Inside a variable vacuum capacitor, ten thin copper cups form the fixed electrode. Please design the piece that carries them in the copper end cap and conducts their 12 A rms into it.

The datum is a shoulder in the cap, at the bottom of a 45.2 mm socket about 15 mm deep. The cap's closed floor lies 1.5 mm behind the shoulder. A collar clamps the cap from outside, over the socket, where the cap's wall is only 0.86 mm thick.

The cups have 16 mm centre holes. Their floors stack to 3 mm, and the back of the stack is at 18 mm. They must stand square and central, because the gaps to the moving cups are 0.3 mm. An earthed stud on the axis comes as near as 29 mm, with 4.5 kV peak between.

The space is pumped once and sealed for life, so no gas may be trapped. The whole capacitor is limited to 1.6 kg, so weight counts. Quantity: 500 a year.

A short copper drum fills the 18 mm between shoulder and cups. I turn it from oxygen-free bar, which suits 500 a year and lets seat, face and post be cut true to each other. The material conducts well, and brazes into the cap and to the cups.

The outside is 45.14 mm, leaving 0.03 mm all round for braze. A groove 7 mm from the shoulder end holds the braze wire near the middle of the socket.

Boring the drum to 42 mm behind a 2 mm floor saves π/4 × 4.2² × 1.6 × 8.94 = 198 g. The 1.57 mm wall that remains backs the thin cap under the collar.

A 15.94 mm post centres the cups. It is 4 mm high, so it passes right through their 3 mm stack and still ends 7 mm from the earthed stud. A 12 mm hole runs through post and floor. Without it, the hollow behind would be a closed pocket of gas.

CAD program (CadQuery, mm):

```python
"""Mounting shell. Z = 0 is the face that carries the cups, and the post points to +Z; the cap's shoulder, the brief's datum, is at Z = -18."""

import cadquery as cq

CAP_T = 1.5  # soft after sealing, so thick enough to keep the cups true through a knock
CAP_SKIM = 0.3
FIXED_CAP_X = 129
STUB_D = 47
STUB_R = STUB_D / 2 + CAP_SKIM - CAP_T
STUB_BORE, STUB_STEP = 2 * (STUB_R + CAP_SKIM), 1.5  # the mounting shell's seat and the height of its shoulder
CUP_HOLE = 16
FIXED_X = 109.5  # back of the fixed nest, 18 mm from the shoulder in the socket
BRAZE_PLAY = 0.06
POST_D, POST_L = CUP_HOLE - BRAZE_PLAY, 4
SHELL_D, SHELL_L = STUB_BORE - BRAZE_PLAY, FIXED_CAP_X - STUB_STEP - FIXED_X
SHELL_BORE, SHELL_FLOOR, SHELL_VENT, SHELL_EDGE = 42, 2, 12, 0.3
WIRE_AT, WIRE_W, WIRE_ROOT = 11, 1.1, 43.7  # groove for the braze wire
EDGE = 0.5

post = cq.Workplane("XY").circle(POST_D / 2).extrude(POST_L).faces(">Z").edges().chamfer(EDGE)
bore = (
    cq.Workplane("XY", origin=(0, 0, -SHELL_L))
    .circle(SHELL_BORE / 2)
    .extrude(SHELL_L - SHELL_FLOOR)
)
groove = (
    cq.Workplane("XY", origin=(0, 0, -WIRE_AT))
    .circle(STUB_BORE / 2)
    .circle(WIRE_ROOT / 2)
    .extrude(WIRE_W)
)

shell = (
    cq.Workplane("XY")
    .circle(SHELL_D / 2)
    .extrude(-SHELL_L)
    .edges("%CIRCLE")
    .chamfer(SHELL_EDGE)
    .union(post)
    .cut(bore)
    .cut(groove)
    .faces(">Z")
    .workplane(origin=(0, 0, 0))
    .hole(SHELL_VENT)
)

result = shell
```
